- After winding, each slot of a 12-slot motor stator is open toward the rotor, and its two coils belong to different phases of a 400 V class winding. This part shuts the slot and keeps the phases apart.
- Datum: the shaft's axis, measured out along the slot's middle.
- The slot's mouth is 2.4 mm wide. Paper flaps cover both its lips. Their outer faces would meet at 23.35 mm and fall toward the axis by 15° on each side.
- The coils begin 0.95 mm outside the flaps, measured square to them. Between them runs a free lane 2.4 mm wide. Their wire is 0.56 mm thick, about 0.63 mm over its enamel.
- The paper at the slot's bottom lies at 36.5 mm in the middle and falls toward the axis by 15° on each side.
- Slot papers are 57 mm long, and the part goes in lengthwise from one end.
- It stays at about 150 °C and is varnished in place.
- 120,000 a year.

Two jobs give two limbs: a foot over the mouth and a blade between the coils.

The foot is 5.3 mm wide, so it laps each lip by about 1.45 mm. Its underside is a shallow V at the flaps' 15°, so it lies flat on both. At 0.9 mm thick it just passes beneath the coils.

The blade is 1.3 mm thick at its root and 1.0 mm at its tip. In the 2.4 mm lane that leaves at least 0.55 mm on each side for wires that bulge into it. A wire that lies wholly in the lane takes 0.63 mm and would rub at the root, so it is pressed back before the part goes in. The blade stops 0.3 mm short of the bottom paper in the middle and 0.17 mm short at the tip's corners, so the foot seats first. Both ends slant by 0.5 mm as a lead for pushing in. The length equals that of the papers, so copper is parted over the whole slot.

PPS-GF40 stands the heat and fills thin walls. The mould opens along the blade, whose taper is the draft.

The part in OpenSCAD (millimetres):

```openscad
// Slot wedge.

$fn = 96;

CORE_DRAFT = 3;
LAMINATIONS = 143;
LAMINATION_T = 0.35;
STACK_L = LAMINATIONS * LAMINATION_T;
TEETH = 12;
SHOE_X = 22.3;
YOKE_X = 35.5;
HALF_SLOT = 180 / TEETH;
LINER_T = 0.25;
INSULATOR_T = 3.5;
LINER_L = STACK_L + 2 * INSULATOR_T;  // 3.5 of creepage past each end of the stack
WEDGE_W = 5.3;
WEDGE_T = 0.9;
BLADE_T = [1.3, 1];
BLADE_PLAY = 0.3;
WEDGE_LEAD = 0.5;
eps = 0.1;

function slope(length, angle) = length * tan(angle);

// How far out a liner's flap lies, at y beside the middle of its slot.
function wedge_seat(y) = (SHOE_X + LINER_T) / cos(HALF_SLOT) - slope(y, HALF_SLOT);

// Pushed into the free lane between the coils after winding: the foot shuts the slot over both flaps, the blade parts the two phases
edge = WEDGE_W / 2;
root = BLADE_T[0] / 2;
tip = (YOKE_X - LINER_T) / cos(HALF_SLOT) - BLADE_PLAY;
side = [
    [wedge_seat(edge), edge],
    [wedge_seat(edge) + WEDGE_T, edge - slope(WEDGE_T, CORE_DRAFT)],
    [wedge_seat(root) + WEDGE_T, root],
    [tip, BLADE_T[1] / 2]
];

module wedge_profile() {
    polygon(concat(
        [[wedge_seat(0), 0]],
        side,
        [for (i = [len(side) - 1 : -1 : 0]) [side[i][0], -side[i][1]]]
    ));
}

// The ends slope from the full length at the foot to WEDGE_LEAD short at the tip
module lead_profile() {
    foot = wedge_seat(edge);
    run_out = eps * WEDGE_LEAD / (tip - foot);
    polygon([
        [foot - eps, -run_out],
        [tip + eps, WEDGE_LEAD + run_out],
        [tip + eps, LINER_L - WEDGE_LEAD - run_out],
        [foot - eps, LINER_L + run_out]
    ]);
}

module wedge() {
    intersection() {
        translate([0, 0, -eps])
            linear_extrude(height = LINER_L + 2 * eps)
                wedge_profile();
        rotate([90, 0, 0])
            linear_extrude(height = 2 * WEDGE_W, center = true)
                lead_profile();
    }
}

wedge();
```
